Behind each rear wheel of a small patrol van, two steel arms 30 mm square and 400 mm apart reach out from the frame, and this part lies across their tops to hold the upper edge of a 3 mm plastic skirt. Measured aft from the front arm's centre line, the skirt's two 4.8 mm tapping screws enter horizontally at −61 and +247 mm, 15 mm above the arm tops, where the skirt's inner face stands 5 mm outboard of the arm ends; the skirt covers −100 to +480 mm, the van's box begins 40 mm above the arms, and on the left side a charging socket's steel bracket is welded underneath between +95 and +225 mm. Someone may lean on the skirt with 300 N midway between the arms, spray and salt reach everything, and 200 are needed a year.

The part is a short beam that must also weld to steel arms and hold two screws. A sawn length of 30 × 30 × 2 mm S235 tube does all three, and is powder-coated together with the frame.

Leaning on the middle gives 300 N × 400 mm / 4 = 30 N m. The tube's section modulus is about 1,870 mm³, so the stress is 16 MPa. Strength is no issue; the flat faces decide the section. The lower one sits on the arms and takes the socket's bracket, and the outer one backs the skirt.

The tube is 498 mm long, from 78 mm ahead of the front arm to 20 mm past the rear one, so the front screw still has metal behind it. Two 3.8 mm holes go through the outer wall only, and the tapping screws cut their thread in its 2 mm. Both holes lie at mid-height, so the same piece serves either side of the van.

The tube's front end faces the wheel's spray. Powder reaches only a few centimetres in, so with powder alone salt would rust the bare bore and the screws' threads from inside. After coating, the bore is therefore sprayed with cavity wax and the front end closed with a plastic plug at most 12 mm deep, which stays clear of the screw 17 mm in; the rear end stays open as a drain.

The part in CadQuery (millimetres):

```python
"""Rear carrier. The origin is the middle of the tube's front end, 78 ahead of the front arm's centre line and 15 above the arm tops; z runs aft and +x points outboard."""

import cadquery as cq

RIGGER = 30
RIGGER_WALL = 2
CARRIERS = {"rear": (2122, 2620, (2139, 2447))}  # from, to, screws, all measured aft from the van's front axle; the rear carrier's front arm stands at 2200


def tube(w, h, wall, length):
    """A length of rectangular hollow section."""
    bore = (
        cq.Workplane("XY")
        .box(w - 2 * wall, h - 2 * wall, length, centered=(True, True, False))
        .edges("|Z")
        .fillet(1)
    )
    return (
        cq.Workplane("XY")
        .box(w, h, length, centered=(True, True, False))
        .edges("|Z")
        .fillet(wall + 1)
        .cut(bore)
    )


def skirt_carrier(which):
    start, end, screws = CARRIERS[which]
    return (
        tube(RIGGER, RIGGER, RIGGER_WALL, end - start)
        .copyWorkplane(cq.Workplane("YZ", origin=(RIGGER / 2, 0, 0)))
        .pushPoints([(0, y - start) for y in screws])
        .circle(3.8 / 2)
        .cutBlind(-RIGGER_WALL)
    )


def make_rear_carrier():
    """After coating, its bore is waxed and a plug at most 12 deep closes its front end; the rear end stays open as a drain."""
    return skirt_carrier("rear")


result = make_rear_carrier()
```
